Design the piece that joins a horizontal carrier plate to the upright side plates of a machine bed. Four are used, two at each side.

- Side plates: stainless, 10 mm thick, inner faces 290 mm apart; screws can be put in from outside.
- Carrier plate: steel, 10 mm thick, reachable from below. Its edge ends 0.5 mm short of each side plate.
- Room above the carrier plate: 130 mm up to the deck. At one place a turning spring cup, 20 mm across, has its axis 36 mm to the side of the hanger's middle.
- Lifting: the whole bed, about 60 kg, hangs from an eye in the carrier plate. Two hangers may take it all, 60 × 9.81 / 2 = 294 N each.
- In use: two springs push the carrier plate sideways with up to 180 N each, about 60 mm above it.
- Dry room, dust, no contact with food.
- 1,200 a year.

Two plates meet at a right angle, and a plain block with threads in two faces joins them. Bright flat bar, 30 × 20 mm, already has a flat face for the side plate. The foot is a sawn end, so it is milled square to that face, which brings the block to 86 mm; then it only needs tapping and zinc plating. A welded or folded bracket would need squaring too, on top of its welds or bends.

Two M8 threads face the side plate, 59 mm apart in height. A hanger that carries 294 N at 22 mm from the side is tilted by 6.5 N m, which the pair holds with only 110 N. The same spacing steadies the carrier plate against the springs.

One M6 thread in the foot takes the carrier plate's screw from below. It stands 22 mm from the side plate because the M8 holes, with their drilled cores, run nearly 16 mm deep. More than 3 mm of steel is left between them.

The bar's 20 mm width leaves 16 mm to the spring cup, and its height stays 44 mm below the deck.

The part in FreeCAD (millimetres):

```python
"""Fin hanger. It stands on the carrier plate, z = 0, with y = 0 on the side plate's inner face."""

import math
import FreeCAD as App
import Part
from FreeCAD import Vector

COARSE = {3: 0.5, 4: 0.7, 5: 0.8, 6: 1, 8: 1.25, 10: 1.5, 12: 1.75, 16: 2, 20: 2.5}  # ISO 261
TAP_DRILL = {3: 2.5, 4: 3.3, 5: 4.2, 6: 5, 8: 6.8, 10: 8.5, 12: 10.2, 16: 14, 20: 17.5}  # ISO 2306
RIGHT = Vector(1, 0, 0)
REAR = Vector(0, 1, 0)
UP = Vector(0, 0, 1)
ALONG = {"X": RIGHT, "Y": REAR, "Z": UP}


def point(axis, at, place):
    u, v = place
    return {"X": Vector(at, u, v), "Y": Vector(u, at, v), "Z": Vector(u, v, at)}[axis]


def block(x0, x1, y0, y1, z0, z1):
    return Part.makeBox(x1 - x0, y1 - y0, z1 - z0, Vector(x0, y0, z0))


def drill(shape, axis, start, end, diameter, places):
    holes = [
        Part.makeCylinder(diameter / 2, abs(end - start), point(axis, min(start, end), p), ALONG[axis])
        for p in places
    ]
    return shape.cut(holes)


def tap(shape, axis, start, end, diameter, places):
    """A blind thread from the face at start, its core drilled three pitches deeper."""
    shape = drill(shape, axis, start, end, diameter, places)
    core_end = end + math.copysign(3 * COARSE[diameter], end - start)
    return drill(shape, axis, start, core_end, TAP_DRILL[diameter], places)


FIN_PLATE_Z = (678, 688)  # the carrier plate's faces; these heights count from the floor
FIN_HANGER_SCREWS_Z = (703, 762)

hanger = block(-10, 10, 0, 30, 0, 86)
hanger = tap(hanger, "Y", 0, 12, 8, [(0, z - FIN_PLATE_Z[1]) for z in FIN_HANGER_SCREWS_Z])
hanger = tap(hanger, "Z", 0, 12, 6, [(0, 22)])

result = hanger
Part.show(result)
```
